- Two blocks stand at the ends of a sliding nut's travel, on the lead screw that raises a launcher. One design must serve both ends.
- Datum: the flat seat under the block. The screw axis is 13 mm above it.
- At the rear the block is the bearing of a brass journal, 10.9 mm across and 10 mm long. At the front the 8 mm screw passes freely.
- Each block holds an M5 × 0.5 limit sensor parallel to the screw, 22.5 mm above the seat.
- Two M3 screws come up through the seat, 8 mm either side of centre, and project 8 mm.
- If a sensor fails, the nut runs into the block and the motor stalls: about 1000 N at screw height, until a fuse trips.
- Links pass on both sides, 26 mm apart. Ceiling: 35 mm.
- Slow, dry running; two a year.

A block that is both bearing and stop suits acetal, which runs dry on brass. It is sawn from 25 × 12 mm bar, 28 mm tall, and its width leaves 0.5 mm to each link.

The bore is reamed to 11 mm, giving the journal 0.1 mm of play. At the front the same bore clears the 8 mm screw by 1.5 mm all round, so one piece does both jobs. The sensor's thread is tapped straight through, with 1.5 mm of material between it and the bore and 3 mm above it.

A runaway nut tips the block about its lower edge, 6 mm from the screws: 1000 × 13 / 6 = 2170 N, or about 1080 N each. Over 8 mm of M3 thread that is about 1080 / (π × 3 × 8) = 14 N/mm² in shear, which acetal stands for that short time. The tapped holes are blind and stay clear of the bore.

CAD program (CadQuery, mm):

```python
"""End block. Stops the nut and holds a limit sensor; the rear one is the bearing of the screw's journal."""

import math
import cadquery as cq

EDGE = 0.4  # lead-in at the mouth of the bore
PITCH = {3: 0.5, 4: 0.7, 5: 0.8, 6: 1, 8: 1.25}
RAIL_Z = 378
TUBE_H = 15  # cross bar under the spine; the block's screws come up through both
SPINE_H = 10
SPINE_BOLT_X = 8
SPINE_TOP = RAIL_Z + SPINE_H
NUT_SLIDE = 2  # acetal strip on the spine; it bears the nut and keeps it from turning
SLIDE_TOP = SPINE_TOP + NUT_SLIDE
ROD_Z = 403
BLOCK_W, BLOCK_H = 25, 30
END_BLOCK_T, END_BLOCK_BORE = 12, 11
SENSOR_D = 5
PITCH_SENSOR_Z = 412.5
SCREW_D, SCREW_L = 3, 35

# Tapped holes for the screws that end in the piece: blind with the drill's run-out
grip = TUBE_H + SPINE_H + NUT_SLIDE
pitch = PITCH[SCREW_D]
depth = math.ceil(SCREW_L - grip + 1.5 * pitch)
screws = [(-SPINE_BOLT_X, 0), (SPINE_BOLT_X, 0)]

block = (
    cq.Workplane("XY")
    .box(BLOCK_W, END_BLOCK_T, BLOCK_H - NUT_SLIDE, centered=(True, True, False))
    # A bore with a lead-in at its mouth.
    .faces("<Y").workplane(origin=(0, 0, ROD_Z - SLIDE_TOP))
    .hole(END_BLOCK_BORE)
    .faces("<Y").edges("%CIRCLE").chamfer(EDGE)
    .faces("<Y").workplane(origin=(0, 0, PITCH_SENSOR_Z - SLIDE_TOP))
    .hole(SENSOR_D)
    .faces("<Z").workplane(origin=(0, 0, 0))
    .pushPoints(screws)
    .hole(SCREW_D, depth)
    .faces("<Z").workplane(origin=(0, 0, 0))
    .pushPoints(screws)
    .hole(SCREW_D - pitch, depth + 2 * pitch)
)

result = block
```
